The right arm of a dinosaur figure is soft foam and needs a stiff core from shoulder to fingers. Take the shoulder axis as datum: the core hangs from a hub 40 mm across and 24 mm long, and must end in the middle finger, 375 mm ahead, 412 mm below and 86 mm nearer the body's middle. At 222 mm below the axis the foam arm reaches from 40 mm behind to 135 mm ahead; the forearm lies between 360 and 460 mm below. The arm swings 15 times a minute, and a visitor may tug at the core's far end with 200 N in any direction. Sixty a year.

The tug settles the size. The far end is 549 mm from the underside of the hub, so 200 N square to that line makes 110 N m. A 16 mm round bar has a section modulus of 402 mm³, which gives 273 MPa. S235 would yield, so the bar is S355.

One bar bent cold needs no weld at the elbow, where the tug still makes 77 N m. It has three bends, all of 32 mm radius, twice the bar's diameter, so one tool makes them.

It starts under the hub and drops about 50 mm. Then it swings 86 mm inward to the middle of the foam arm, runs down to the elbow, and turns forward through the forearm. The straight last run goes on into the finger, so hand and finger are held by steel and not by glue alone.

The part in FreeCAD (millimetres):

```python
"""Right arm bone."""

import math
import FreeCAD as App
import Part
from FreeCAD import Vector

SEAT = 15
TRUSS_TUBE = (40, 40, 2)
TRUSS = TRUSS_TUBE[0]
UCP204_HEIGHT = 33.3
TRUSS_Z = 1830
SHOULDER = (820, TRUSS_Z - TRUSS / 2 - SEAT - UCP204_HEIGHT)
ARM_Y = 250
ARM_ROD = 16
ARM_HUB = (40, 24)
ARM_HUB_Y = 336
ARM_BONE = [(SHOULDER[0], ARM_HUB_Y, SHOULDER[1] - ARM_HUB[0] / 2), (SHOULDER[0], ARM_HUB_Y, 1690), (865, ARM_Y, 1535), (810, ARM_Y, 1350),
            (1195, ARM_Y, 1350)]  # it ends in the middle finger

side = -1
points = [Vector(x - SHOULDER[0], side * (y - ARM_HUB_Y), z - SHOULDER[1]) for x, y, z in ARM_BONE]
radius = 2 * ARM_ROD

path = []
start = points[0]
for before, corner, after in zip(points, points[1:], points[2:]):
    into, out = (corner - before).normalize(), (after - corner).normalize()
    half_turn = into.getAngle(out) / 2
    setback = radius * math.tan(half_turn)
    bend_start, bend_end = corner - into * setback, corner + out * setback
    bend_middle = corner + (out - into).normalize() * (radius / math.cos(half_turn) - radius)
    path.append(Part.LineSegment(start, bend_start).toShape())
    path.append(Part.Arc(bend_start, bend_middle, bend_end).toShape())
    start = bend_end
path.append(Part.LineSegment(start, points[-1]).toShape())

section = Part.Wire([Part.Circle(points[0], points[1] - points[0], ARM_ROD / 2).toShape()])
result = Part.Wire(path).makePipeShell([section], True, False)
Part.show(result)
```
